The tail of our drone comes off its two booms for transport, and this part is the joint. Datum: the front face of the tail's fairing, z forward along the boom.

- **Fairing:** nylon, 33 mm outside, with a bore of 28.4, 40.5 deep. The part is bonded in.
- **Boom:** carbon tube, 24.95 outside, 22 inside. Its end stops at z = -5.
- **Cross bolt:** 3.97 mm shoulder, 28 long between head and nut, at z = 24. It sets the boom upright and keeps it in.
- **Clamp collar:** bore 28.05, 12 wide, its front face at z = 49. It must be able to squeeze the part onto the boom.
- **Electrical socket:** 23.8 mm across, 12 long, bonded in directly behind the boom's end. Its leads go on aft into the tail.

The tail's air load is about 25 N a side, 125 mm behind the boom's entry. Rain, and repeated assembly in the field. 80 a year, two to an aircraft.

The fits on boom, bolt and collar decide this part, so it is turned from 6061-T6, then slit and drilled, and anodised against rain and wear.

The outside is 28 mm, which suits the fairing, the collar and the bolt's shoulder. The front part is bored 25 for the boom, 55 mm deep from its mouth at z = 50, and ends on a shoulder at z = -5 where the boom stops. Behind that the bore is 24, which takes the socket and lets the leads through.

Forty millimetres go into the fairing. A flange of 31 × 1.5 stops the sleeve at the face while the epoxy cures.

A 2 mm slit, 22 long, lets the collar close the 1.5 mm wall on the boom. The 4 mm cross hole at z = 24 lies behind the slit's end. The load, 25 N × 0.125 m = 3 N m, is slight for a 28 mm tube. Both mouth edges are bevelled by 0.4 for boom and collar.

CAD program (FreeCAD, mm):

```python
"""Tail sleeve."""

import FreeCAD as App
import Part
from FreeCAD import Vector

BOOM_D = 25
SLEEVE_D, SLEEVE_BORE, SLEEVE_SEAT, SLEEVE_FLANGE, SLEEVE_DEPTH = 28, 24, 40, (31, 1.5), 55
TAIL_NECK = 50
SLIT = 2
SLIT_LENGTH = 22
LEAD_IN = 0.4
CROSS_BOLT_DEPTH = 26
CROSS_HOLE = 4


def spanwise(d, x0, x1, y=0, z=0):
    return Part.makeCylinder(d / 2, x1 - x0, Vector(x0, y, z), Vector(1, 0, 0))


def turned(*profile):
    """A solid about z through points (radius, z)."""
    points = [Vector(x, 0, z) for x, z in profile]
    face = Part.Face(Part.makePolygon(points + points[:1]))
    return face.revolve(Vector(0, 0, 0), Vector(0, 0, 1), 360)


def sleeve_mouth(end, way=1):
    """Radius and length round the end of a sleeve, from the outside to the shoulder that the boom stops on."""
    r, bore, c, stop = SLEEVE_D / 2, BOOM_D / 2, LEAD_IN, end - way * SLEEVE_DEPTH
    return [(r, end - way * c), (r - c, end), (bore + c, end), (bore, end - way * c), (bore, stop), (SLEEVE_BORE / 2, stop)]


r, (flange, thick), c = SLEEVE_D / 2, SLEEVE_FLANGE, LEAD_IN
sleeve = turned((SLEEVE_BORE / 2, -SLEEVE_SEAT), (r - c, -SLEEVE_SEAT), (r, c - SLEEVE_SEAT), (r, 0), (flange / 2, 0), (flange / 2, thick), (r, thick), *sleeve_mouth(TAIL_NECK))

# Slit with a round end, through the +y wall only
w = SLIT / 2
low, top = TAIL_NECK - SLIT_LENGTH + w, TAIL_NECK + SLIT
sides = Part.makePolygon([Vector(-w, 0, low), Vector(-w, 0, top), Vector(w, 0, top), Vector(w, 0, low)])
round_end = Part.Arc(Vector(w, 0, low), Vector(0, 0, low - w), Vector(-w, 0, low)).toShape()
slit = Part.Face(Part.Wire(sides.Edges + [round_end])).extrude(Vector(0, SLEEVE_D, 0))

sleeve = sleeve.cut(slit)
sleeve = sleeve.cut(spanwise(CROSS_HOLE, -SLEEVE_D, SLEEVE_D, 0, TAIL_NECK - CROSS_BOLT_DEPTH))

result = sleeve.removeSplitter()
Part.show(result)
```
